This pinion takes a servo motor's torque into the shoulder gearbox of a robot, running in oil at up to 4,700 rpm with peaks of 37 N m. From the motor's flange face, the 28 mm shaft has a shoulder at 8 mm and ends at 50 mm, with an 8 mm key standing 3 mm proud and an M10 thread in its end; three gears of module 1.25 with 64 teeth and −0.2 profile shift lie round it at 50 mm centres, from 67 to 81 mm, and beyond 83 mm there is only a recess 26 mm wide and 16 mm deep. The yearly need is 2,000.

A 50 mm centre distance leaves 16 teeth for the pinion. Their root diameter is about 17.4 mm, so they can't be bored to fit over a 28 mm shaft. The pinion therefore has a 42 mm sleeve that grips the shaft, with the teeth standing in front of it.

The sleeve ends at 54.5 mm, well short of the three gears, whose tips come within 9 mm of the axis. Its bore is blind and can't be broached, so the key lies in an 8 mm slot milled through the wall.

An M10 screw passes through an 11 mm hole and pulls the sleeve against the shaft's shoulder. The bore is 0.5 mm deeper than the shaft's end, so the shoulder is what seats. The screw's head fits the recess.

The teeth are cut on a gear shaper, whose cutter runs out over the 17 mm neck. They can't be hobbed: the neck is 12 mm long, and a 50 mm hob at full depth would need 21.5 mm to clear the sleeve. At 37 N m the neck sees 37,000 / 796 mm³ = 46 MPa in shear. 16MnCr5 is case-hardened for the teeth, and the bore is ground afterwards.

The model, in CadQuery:

```python
"""Pinion 2."""

import math
import cadquery as cq

LEAD_IN = 0.5
BACKLASH = 0.03  # each tooth is thinned by this part of its module: at module 1.25 the centres may close by 0.10 before the teeth bind

# Motor shaft
SHAFT = 28
SHOULDER = 8
SHAFT_TIP = 50
KEY = 8

# Sun gear
MODULE = 1.25
COUNT = 16
SHIFT = 0.2
GEAR_START = 66.5
GEAR_END = 83
GEAR_TIP = MODULE * (COUNT + 2 + 2 * SHIFT)

# Pinion body
HUB = 42
HUB_END = 54.5
NECK = 17
SOCKET_END = 50.5
HOLE = 11


def polar(radius, angle):
    return radius * math.cos(math.radians(angle)), radius * math.sin(math.radians(angle))


def half_tooth(module, count, radius, shift=0, thin=BACKLASH):
    """Half the angle that a 20 degree involute tooth spans at a radius."""
    pressure = math.radians(20)
    there = math.acos(min(1, module * count / 2 * math.cos(pressure) / radius))
    thick = math.pi / 2 + 2 * shift * math.tan(pressure) - thin
    return math.degrees(thick / count + math.tan(pressure) - pressure - math.tan(there) + there)


def tooth_gaps(m, count, shift, start, end):
    """The gaps of a spur gear, to be cut from its blank; a tooth lies on +x."""
    tip = GEAR_TIP / 2
    root, base = tip - 2.25 * m, m * count / 2 * math.cos(math.radians(20))
    radii = [base, (base + tip) / 2, tip + 0.05 * m]
    angles = [half_tooth(m, count, r, shift) for r in radii]

    gaps = cq.Workplane("XY", origin=(0, 0, start)).circle(tip + m)
    for k in range(count):
        middle = 360 * k / count
        rising = [polar(r, middle - a) for r, a in zip(radii, angles)]
        falling = [polar(r, middle + a) for r, a in zip(radii, angles)]
        foot = polar(root, middle - angles[0])
        gaps = gaps.moveTo(*foot) if k == 0 else gaps.lineTo(*foot)
        gaps = (
            gaps.lineTo(*rising[0])
            .threePointArc(rising[1], rising[2])
            .lineTo(*falling[2])
            .threePointArc(falling[1], falling[0])
            .lineTo(*polar(root, middle + angles[0]))
        )
    return gaps.close().extrude(end - start)


# Turned shape, (radius, z), with a lead-in on each free edge
profile = [
    (HUB / 2 - LEAD_IN, SHOULDER),
    (HUB / 2, SHOULDER + LEAD_IN),
    (HUB / 2, HUB_END - LEAD_IN),
    (HUB / 2 - LEAD_IN, HUB_END),
    (NECK / 2, HUB_END),
    (NECK / 2, GEAR_START),
    (GEAR_TIP / 2 - LEAD_IN, GEAR_START),
    (GEAR_TIP / 2, GEAR_START + LEAD_IN),
    (GEAR_TIP / 2, GEAR_END - LEAD_IN),
    (GEAR_TIP / 2 - LEAD_IN, GEAR_END),
    (0, GEAR_END),
    (0, SOCKET_END),
    (SHAFT / 2, SOCKET_END),
    (SHAFT / 2, SHOULDER + LEAD_IN),
    (SHAFT / 2 + LEAD_IN, SHOULDER),
]
pinion = cq.Workplane("XZ").polyline(profile).close().revolve(360, (0, 0, 0), (0, 1, 0))

# Keyway, open at the shoulder end
keyway = (
    cq.Workplane("YZ", origin=(0, 0, SHOULDER))
    .slot2D(2 * (SHAFT_TIP - 1 - SHOULDER), KEY, 90)
    .extrude(SHAFT)
)
pinion = pinion.cut(keyway)

# Hole from the gear end into the shaft socket
bore = cq.Workplane("XY", origin=(0, 0, SOCKET_END)).circle(HOLE / 2).extrude(GEAR_END - SOCKET_END)
pinion = pinion.cut(bore)

pinion = pinion.cut(tooth_gaps(MODULE, COUNT, SHIFT, GEAR_START, GEAR_END))

result = pinion
```
